In each limb of a fighting robot one drive lies crosswise and a second hangs below it, in line with the limb. Design the piece that joins their cases, the same for left and right, upper arm and forearm: 600 a year.

Origin: the crosswise axis (y) meets the limb's axis (z, up).
- Crosswise drive: case 42 mm across, front face at y = −17, looking to −y. It has four M2.5 threads on a 36.5 mm circle and a nose 28 mm across, 1 mm high. Its 25 mm output turns and must pass through.
- A link turns on that output, with its rear face at y = −22.
- In-line drive: its rear face looks up, with four M3 threads on a 20 mm circle and a pilot 12 mm across, 1.5 mm high. It must mount in steps of 45°, and as close to the crosswise case as its screws allow.
- A 4 mm stop pin stands at z = −20.5, parallel to y.
- In the forearm a guard's strut fastens to the outer side, low down.
- Worst load: 80 N along y, 266 mm below the origin.

Two flat seats at a right angle, each with a locating bore, carry the whole limb. I mill the piece from solid 6061, which keeps them square without a weld or a joint.

The front plate is 4 mm thick, from y = −17 to −21, and clears the turning link by 1 mm. A 26 mm hole passes the output, and a shallow recess centres the nose.

The lower seat is at z = −32. Above it come the 5 mm flange, 3 mm of screw head and 3 mm of air under the case. Eight holes on the 20 mm circle give the 45° steps.

A pull away from the case bends the front plate hardest across the two lower case screws, 12.9 mm below the origin. Their countersinks and the output's hole leave about 29 mm of its width: 80 × 253.1 / (29 × 4² / 6) = 262 MPa, only 5% under the yield of about 276. Across the pin's hole it is 80 × 245.5 / (40 × 4² / 6) = 184 MPa. Five per cent is too little for a robot that takes blows, so the 6061 must give way to 7075-T6: that yields at about 500 MPa, 1.9 times the worst stress, and the shape stays. The width is 44 mm, just over the case.

Both edges of the flange have two M3 threads for the strut, so that one piece serves either arm.

The part in build123d (millimetres):

```python
"""Drive holder."""

import math
from build123d import *

X, Y, Z = Vector(1, 0, 0), Vector(0, 1, 0), Vector(0, 0, 1)
CUT = Mode.SUBTRACT
UPRIGHT = (Align.CENTER, Align.CENTER, Align.MIN)
PLAY = 0.12
TIGHT = 0.02
PITCH = {2: 0.4, 2.5: 0.45, 3: 0.5, 4: 0.7, 5: 0.8}  # ISO 261 coarse
CLEAR = {2: 2.4, 2.5: 2.9, 3: 3.4, 4: 4.5, 5: 5.5}  # ISO 273 medium
SUNK_HEAD = {2: 4.48, 2.5: 5.6, 3: 6.72}
STOP_D = 4  # the pin that ends the crosswise drive's travel
DRIVE_D = 42
NOSE_D = 28
NOSE_H = 1
CASE_PCD = 36.5
CAP_PCD = 20
CAP_PILOT_D = 12
CASE_Y, HOLDER_T, HOLDER_DROP, HOLDER_HALF, HOLDER_HOLE, FLANGE_T = -17, 4, 32, 22, 26, 5
ARM_PIN_R = 20.5
STRUT_SCREWS_Y = (-12, -3)
STRUT_Z = FLANGE_T / 2 - HOLDER_DROP


def polar(r, angle, z=0.0):
    return Vector(r * math.cos(math.radians(angle)), r * math.sin(math.radians(angle)), z)


def ring_of(pcd, z=0.0, start=45, count=4):
    return [polar(pcd / 2, start + k * 360 / count, z) for k in range(count)]


def both(corners):
    """The corners of a left half, and those of the right."""
    return [*corners, *((-c[0], *c[1:]) for c in reversed(corners) if c[0])]


def turned(profile, mode=Mode.ADD, at=Plane.XY):
    """Revolves a profile of (diameter, z) about the plane's z axis."""
    with BuildSketch(Plane(at.origin, x_dir=at.x_dir, z_dir=-at.y_dir)) as section:
        with BuildLine():
            Polyline([(d / 2, z) for d, z in profile], close=True)
        make_face()
    revolve(section.sketch, Axis(at.origin, at.z_dir), mode=mode)


def peg(at, along, d, length, mode=Mode.ADD):
    with Locations(Plane(Vector(at), z_dir=along)):
        Cylinder(d / 2, length, align=UPRIGHT, mode=mode)


def block(low, high, mode=Mode.ADD):
    with Locations((Vector(low) + Vector(high)) / 2):
        Box(*(abs(b - a) for a, b in zip(low, high)), mode=mode)


def outline(corners, radius=0, grow=0):
    with BuildSketch() as shape:
        turn = sum(a[0] * b[1] - a[1] * b[0] for a, b in zip(corners, [*corners[1:], corners[0]]))
        Polygon(*(corners if turn > 0 else corners[::-1]), align=None)
        if grow:
            offset(amount=grow, kind=Kind.INTERSECTION)
        if radius:
            fillet(shape.vertices(), radius)
    return shape.sketch


def prism(shape, axis, start, end, mode=Mode.ADD):
    """Extrudes a sketch along X (drawn in y, z), Y (drawn in x, z) or Z (drawn in x, y)."""
    plane, way = {"X": (Plane.YZ, X), "Y": (Plane.XZ, Y), "Z": (Plane.XY, Z)}[axis]
    extrude(Pos(way * start) * (plane * shape), end - start, dir=way, mode=mode)


def clearance(at, along, m, depth, sunk=None):
    """A clearance hole; sunk: how far under the face a countersunk head lies."""
    return {"at": Vector(at), "along": Vector(along), "d": CLEAR[m], "depth": depth, **({} if sunk is None else {"countersink": SUNK_HEAD[m] + 2 * sunk})}


def plain(at, along, d, depth):
    return {"at": Vector(at), "along": Vector(along), "d": d, "depth": depth}


def reamed(at, along, d, depth, under=0):
    return {**plain(at, along, d - 0.2, depth), "ream": d - under}


def tapped(at, along, m, depth):
    return {**plain(at, along, round(m - PITCH[m], 2), depth + 3 * PITCH[m]), "tap": m, "tap_depth": depth}


def drilled(holes):
    for hole in holes:
        d, depth, top = hole.get("ream", hole["d"]), hole["depth"], hole.get("countersink")
        mouth = [(hole["tap"], 0), (hole["tap"], hole["tap_depth"]), (d, hole["tap_depth"])] if "tap" in hole else [(top, 0), (d, (top - d) / 2)] if top else [(d, 0)]
        turned([(0, 0), *mouth, (d, depth), (0, depth + 0.3 * d)], CUT, Plane(hole["at"], z_dir=hole["along"]))


def crosswise(pcd, y, start=45):
    return [Vector(at.X, y, at.Y) for at in ring_of(pcd, 0, start)]


def holder_outline():
    with BuildSketch() as plate:
        Circle(HOLDER_HALF)
        add(outline(both([(HOLDER_HALF, 0), (HOLDER_HALF, -HOLDER_DROP)])))
    return plate.sketch


HOLDER_FRONT = CASE_Y - HOLDER_T
HOLDER_FACE_HOLES = [*(clearance(at, Y, 2.5, HOLDER_T + 0.5, 0.1) for at in crosswise(CASE_PCD, HOLDER_FRONT)), reamed((0, HOLDER_FRONT, -ARM_PIN_R), Y, STOP_D, HOLDER_T + 1, TIGHT)]
HOLDER_FLANGE_HOLES = [*(clearance(at, Z, 3, FLANGE_T + 0.5) for at in ring_of(CAP_PCD, -HOLDER_DROP, 0, 8)), reamed(Z * -HOLDER_DROP, Z, CAP_PILOT_D, FLANGE_T + 1),
                       *(tapped((way * HOLDER_HALF, y, STRUT_Z), X * -way, 3, 6) for way in (1, -1) for y in STRUT_SCREWS_Y)]

with BuildPart() as holder:
    prism(holder_outline(), "Y", HOLDER_FRONT, DRIVE_D / 2)
    block((-DRIVE_D, CASE_Y, FLANGE_T - HOLDER_DROP), (DRIVE_D, DRIVE_D, DRIVE_D), CUT)
    peg(Y * CASE_Y, -Y, HOLDER_HOLE, HOLDER_T, CUT)
    peg(Y * CASE_Y, -Y, NOSE_D + PLAY, NOSE_H + 0.2, CUT)
    drilled(HOLDER_FACE_HOLES + HOLDER_FLANGE_HOLES)

result = holder.part
```
